At one end of a travelling carriage's beam, one piece must do two jobs: hold the drive belt's anchor and carry the end buffer. 200 a year.

Datum: the beam's top face, its centreline, and the anchor's end face.

- Room along the beam: 43 mm from the anchor's end face to the beam's end. The beam wall is 8 mm steel and can be tapped.
- The anchor has two M6 threads, 8 mm either side of the centreline and 6.5 mm up. They take its pull of up to 1,100 N.
- Buffer: 20 mm diameter on an M6 stud 9 mm long, pointing over the anchor. The belt clamp below it is 26.4 mm high.
- The carriage's striker is 22 mm wide and spans heights from 29 to 45 mm.
- The carriage arrives at homing speed, and its motor can then push with 1,100 N.

Two loads at different heights suggest a foot and an upright web. Both are milled from one block of 6061-T6, which saves a joint in the load path.

The foot is 42 x 66 x 16 mm. Four M8 screws, sunk 6 mm, hold it to the beam beside the web. Two holes along it take the anchor's M6 screws, with their heads sunk 12 mm.

The web is 16 mm thick and 50 mm high. The buffer's thread is 39 mm up, so the buffer clears the belt clamp by 2.6 mm and meets the striker over 16 mm of its height. The web has a 28 mm radius at its back and a window of 22 x 18 mm.

The window leaves two legs about 10 mm deep. Each takes 550 N over 18 mm of height, which bends it to about 19 MPa, far below the alloy's yield.

The part in OpenSCAD (millimetres):

```openscad
// Stop bracket.

$fn = 96;
eps = 0.01;

// Clearance and counterbore diameters
clearance_6 = 6.6;
clearance_8 = 9;
counterbore_6 = 11;
counterbore_8 = 14.5;

foot_h = 16;
jack_y = 8;
jack_z = 6.5;

l = 42;
w = 66;
h = 50;
web = 16;
back_r = 28;
buffer_z = 39;
buffer_d = 6;
buffer_depth = 12.5;
sink = 6;
jack_sink = 12;

// Corners as [x, z, radius], counterclockwise from the lower left
web_outline = [[-l, 0, 0], [0, 0, 0], [0, h, 0], [-l, h, back_r]];
window = [[-32, 17, 6.5], [-10, 17, 6.5], [-10, 35, 6.5], [-32, 35, 11]];

// Points of one square corner, rounded by an arc that begins at angle a
function corner(p, a, steps = $fn / 4) =
    p[2] == 0
        ? [[p[0], p[1]]]
        : [for (i = [0 : steps])
            let (t = a + 90 * i / steps)
            [p[0] + p[2] * (cos(t) - cos(a) - cos(a + 90)),
             p[1] + p[2] * (sin(t) - sin(a) - sin(a + 90))]];

// A rectangle; the third number rounds that corner.
module outline(points)
    polygon([for (i = [0 : 3]) each corner(points[i], 180 + 90 * i)]);

// An outline in x and z, extruded to a thickness centred on y = 0.
module prism(points, thickness)
    rotate([90, 0, 0])
        linear_extrude(thickness, center = true)
            outline(points);

// Clearance hole through a piece that seats at z = 0, with the head toward +z.
module screw_hole(d, head_d, thickness, sink) {
    translate([0, 0, -eps])
        cylinder(d = d, h = thickness + 2 * eps);
    translate([0, 0, thickness - sink])
        cylinder(d = head_d, h = sink + eps);
}

difference() {
    union() {
        translate([-l, -w / 2, 0])
            cube([l, w, foot_h]);
        prism(web_outline, web);
    }

    prism(window, web + 2 * eps);

    for (x = [-10, 10], y = [-22, 22])
        translate([x - l / 2, y, 0])
            screw_hole(clearance_8, counterbore_8, foot_h, sink);

    for (y = [-jack_y, jack_y])
        translate([0, y, jack_z])
            rotate([0, -90, 0])
                screw_hole(clearance_6, counterbore_6, l, jack_sink);

    // Buffer hole
    translate([eps, 0, buffer_z])
        rotate([0, -90, 0])
            cylinder(d = buffer_d, h = buffer_depth + eps);
}
```
